Needed: a cover for the service opening in the side of a robot's elbow. A motor enters here, and its end stands out of the opening. Datum: elbow axis at x = 0, z = 0; depth is measured outward from the rim.

- The rim's outline wraps three circles with straight tangents: radius 57 at (0, 0), and 24 at (14, 100) and (−55, 100).
- M3 threads in the rim at (0, −50), (49, 9), (31, 102) and (−63, 56).
- The motor's end, 45 mm across at (−23, 87), reaches 9 mm out.
- An air block, from x = −50 to 16 and z = −9 to 9, reaches 7 mm out. Two screw heads on it, 7 mm across at (−35, 0) and (−45, 0), reach 11 mm out.
- The elbow swings near people's hands.
- Only its own weight and knocks load it.
- Dry indoor air; 1,000 a year.

The cover must clear a motor and some screws, and meet hands softly. It is moulded in ABS, which gives the domed form and the colour in one step.

It stands 18 mm over the rim with a 2.5 mm wall, so the inside is 15.5 mm deep at the middle. That clears the motor's end by about 6 mm. The side starts nearly upright and then curves over. An upright start keeps width over the two screw heads, which stand close to the edge; away from the screw wells, the curve leaves no corner to catch a sleeve.

The four M3 screws bear at the bottom of 7.9 mm wells, on 2.5 mm of plastic backed by the metal rim. The wells have 1.8 mm walls and a 0.75° taper, and their heads lie below the dome's top. Where the wells cut the dome's side, the lip is a wedge of under 40°, which if left sharp can scratch a hand or catch a sleeve. So all four mouths are rounded to a radius of 0.5 mm.

The model, in build123d:

```python
"""Elbow dome. The elbow axis is the y axis; the rim lies at y = -59, and the dome rises from it toward -y."""

import math
from build123d import *

def point(axis, place, level):
    """The point at a level along an axis; place holds the other two coordinates."""
    u, v = place
    return {"x": (level, u, v), "y": (u, level, v), "z": (u, v, level)}[axis]


def facing(axis, place, level, way=1, spin=0):
    """A frame at that point whose z runs along the axis, or against it; spin turns its x from the first coordinate of place toward the second."""
    return Plane(point(axis, place, level), x_dir=point(axis, polar(1, spin), 0), z_dir=point(axis, (0, 0), way)).location


def polar(radius, angle, centre=(0, 0)):
    return centre[0] + radius * math.cos(math.radians(angle)), centre[1] + radius * math.sin(math.radians(angle))


CLEAR = {2: 2.4, 3: 3.4, 4: 4.5, 5: 5.5, 6: 6.6}
FLANGED_HEAD = {3: (6.9, 2), 4: (9.4, 2.5)}  # ISO 7380-2: flange diameter, key
COVER_WALL = 2.5
WELL_WALL = 1.8  # of the tubes that sink the cover screws
MOUTH_R = 0.5  # of the wells' mouths, whose lips would scratch a hand if left sharp
ELBOW_R = 58
ELBOW_SIDE = 59
ELBOW_DOOR = [(0, 0, ELBOW_R), (14, 100, 25), (-55, 100, 25)]  # x, z, radius; the rim's outline is drawn in by 1 from these
ELBOW_DOME = [(-ELBOW_SIDE, 1), (-67, 2), (-73, 6), (-76, 12), (-77, 19)]  # y, inset
ELBOW_DOME_SCREWS = [(0, -50), (49, 9), (31, 102), (-63, 56)]


def rod(axis, d, a, b, places=((0, 0),), mode=Mode.ADD, taper=0):
    """Round bars along an axis from a to b; d holds at a, and taper narrows them toward b."""
    end = d / 2 - abs(b - a) * math.tan(math.radians(taper))
    planes = [Plane(point(axis, p, a), z_dir=point(axis, (0, 0), b - a)) for p in places]
    add([Solid.make_cone(d / 2, end, abs(b - a), p) if taper else Solid.make_cylinder(d / 2, abs(b - a), p) for p in planes], mode=mode)


def even(rows, count):
    """Rows at even steps, on curves that pass through the given ones and never overshoot them."""
    steps = [math.hypot(b[0] - a[0], max(abs(v - u) for u, v in zip(a[1:5], b[1:5]))) for a, b in zip(rows, rows[1:])]
    rates = [[(v - u) / h for u, v in zip(a, b)] for a, b, h in zip(rows, rows[1:], steps)]
    slopes = [rates[0], *([2 * p * q / (p + q) if p * q > 0 else 0 for p, q in zip(a, b)] for a, b in zip(rates, rates[1:])), rates[-1]]
    out = []
    for i in range(count):
        s, k = i * sum(steps) / (count - 1), 0
        while k < len(steps) - 1 and s > steps[k]:
            s, k = s - steps[k], k + 1
        t, h = s / steps[k], steps[k]
        out.append([(1 + 2 * t) * (1 - t) ** 2 * a + t * (1 - t) ** 2 * h * p + t * t * (3 - 2 * t) * b + t * t * (t - 1) * h * q
                    for a, b, p, q in zip(rows[k], rows[k + 1], slopes[k], slopes[k + 1])])
    return out


def lobes(circles, y, inset=0, flank=None):
    """The side outline round circles (x, z, radius), listed anticlockwise. Two circles may be joined by arcs: a positive flank radius is a waist, a negative one a belly."""
    circles, flanks = [(Vector(x, y, z), r - inset) for x, z, r in circles], []
    for (a, ra), (b, rb) in zip(circles, circles[1:] + circles[:1]):
        span, along = (b - a).length, (b - a).normalized()
        out = Vector(along.Z, 0, -along.X)
        if flank:
            reach = flank + inset
            run = ((reach + ra) ** 2 - (reach + rb) ** 2 + span ** 2) / (2 * span)
            centre = a + along * run + out * math.copysign(math.sqrt((reach + ra) ** 2 - run ** 2), flank)
            ways = [(a - centre).normalized(), (a + b - centre * 2).normalized(), (b - centre).normalized()]
            flanks.append(Edge.make_three_point_arc(*(centre + way * abs(reach) for way in ways)))
        else:
            way = along * ((ra - rb) / span) + out * math.sqrt(1 - ((ra - rb) / span) ** 2)
            flanks.append(Edge.make_line(a + way * ra, b + way * rb))
    ends = [Edge.make_tangent_arc(a @ 1, a % 1, b @ 0) for a, b in zip(flanks, flanks[1:] + flanks[:1])]
    return Wire([edge for pair in zip(flanks, ends) for edge in pair])


def pillow(circles, rows, flank=None, ruled=False):
    """A solid across the robot: the side outline, drawn in by rows (y, inset)."""
    return Solid.make_loft([lobes(circles, y, inset, flank) for y, inset in (rows if ruled else even(rows, 2 * len(rows) + 2))], ruled)


def lining(rows, wall):
    """The rows (y, inset) of the room inside a pillow."""
    inner, way = [], math.copysign(1, rows[-1][0] - rows[0][0])
    for k, (y, inset) in enumerate(rows):
        (y0, i0), (y1, i1) = rows[max(k - 1, 0)], rows[min(k + 1, len(rows) - 1)]
        share = way * wall / math.hypot(y1 - y0, i1 - i0)
        inner.append((y - (i1 - i0) * share, inset + (y1 - y0) * share))
    return inner


def wells(axis, d, start, way, screws, middle):
    """Sinks a round well at each screw, or a scallop that opens away from a middle."""
    for u, v in screws if middle else ():
        with BuildSketch(Plane(facing(axis, (u, v), start, way, math.degrees(math.atan2(v - middle[1], u - middle[0]))))) as scallop:
            SlotCenterPoint((d, 0), (0, 0), d)
        extrude(scallop.sketch, 60, taper=-0.75, mode=Mode.SUBTRACT)
    if not middle:
        rod(axis, d, start, start + way * 60, screws, Mode.SUBTRACT, -0.75)


def cover_form(outer, inner, axis, rim, way, screws, size, middle=None):
    well = FLANGED_HEAD[size][0] + 1
    with BuildPart() as outside:
        add(outer)
        wells(axis, well, rim + way * COVER_WALL, way, screws, middle)
        rod(axis, CLEAR[size], rim - way, rim + way * (COVER_WALL + 1), screws, Mode.SUBTRACT)
    with BuildPart() as room:
        add(inner)
        wells(axis, well + 2 * WELL_WALL, rim - way * 3, way, screws, middle)
    return outside.part, room.part


def pillow_room(circles, rows, flank=None):
    (y, inset), *rest = lining(rows, COVER_WALL)
    return pillow(circles, [(y - math.copysign(1, rest[0][0] - y), inset - 0.1), *rest], flank)


def elbow_dome_form():
    return cover_form(pillow(ELBOW_DOOR, ELBOW_DOME), pillow_room(ELBOW_DOOR, ELBOW_DOME), "y", -ELBOW_SIDE, -1, ELBOW_DOME_SCREWS, 3)


form = elbow_dome_form()
zone = None

with BuildPart() as cover:
    add(form[0])
    fillet(cover.faces().filter_by(GeomType.CONE).edges().filter_by(GeomType.BSPLINE), MOUTH_R)  # the wells are the only cones here
    add(form[1], mode=Mode.SUBTRACT)
    if zone:
        add(zone, mode=Mode.INTERSECT)

result = cover.part
```
